- Touches a plate on the charging dock and passes 2 A at 24 V. Two per robot, 800 a year.
- Datum: the outer face of a 20 mm thick plastic block that guides the part; positive is toward the dock.
- Guide: a 10 mm bore 11 deep, then an 8.3 mm pocket to 17 deep, then a 4.5 mm hole through the rest.
- Spring: 8 mm across, stands on the pocket's floor, 10 long at rest, and pushes outward with about 3 N.
- Travel: 4 inward. The robot's skirt ends 6 outside the block's face, and the contact must still stand clear of it when pressed in.
- Behind the block: two M4 nuts set the rest position, and a lead is fixed there.
- Indoor air, frequent docking, some sliding.

The part has to conduct, slide and carry a thread. Free-cutting brass does all three and turns quickly from bar; nickel plating keeps the contact face from tarnishing.

The head is 9.8 mm across, 0.2 less than its bore, and 21 mm long. At rest 7 mm of it lie in the guide and 14 stand out. That is 8 mm past the skirt, and still 4 when pressed in. A 1.5 mm chamfer on the front edge lets it ride onto the dock's plate when the robot arrives a little off line.

The head's back face takes the spring, and at full travel it meets the step in the bore, so the spring is never crushed solid. The 4 mm stem is 25 long: it passes spring and block and leaves 12 mm behind. The last 13 are threaded M4 for both nuts and the lead. At 2 A the stem carries under 0.3 A/mm², even in the thread's core.

The part in FreeCAD (millimetres):

```python
"""Charge pin. z = 0 is the head's back face, at rest 7 inside the block's outer face; +z points toward the dock."""

import FreeCAD as App
import Part
from FreeCAD import Vector

PIN_HEAD_D = 10
PIN_HEAD_L = 21
PIN_STEM_D = 4
PIN_STEM_L = 25
PIN_PLAY = 0.2
EDGE = 0.5  # chamfer on turned and milled edges

head = Part.makeCylinder((PIN_HEAD_D - PIN_PLAY) / 2, PIN_HEAD_L)
head = head.makeChamfer(3 * EDGE, [e for e in head.Edges if abs(e.CenterOfMass.z - PIN_HEAD_L) < 1e-4])

stem = Part.makeCylinder(PIN_STEM_D / 2, PIN_STEM_L, Vector(0, 0, -PIN_STEM_L))
stem = stem.makeChamfer(EDGE, [e for e in stem.Edges if abs(e.CenterOfMass.z + PIN_STEM_L) < 1e-4])

pin = head.fuse(stem).removeSplitter()

result = pin
Part.show(result)
```
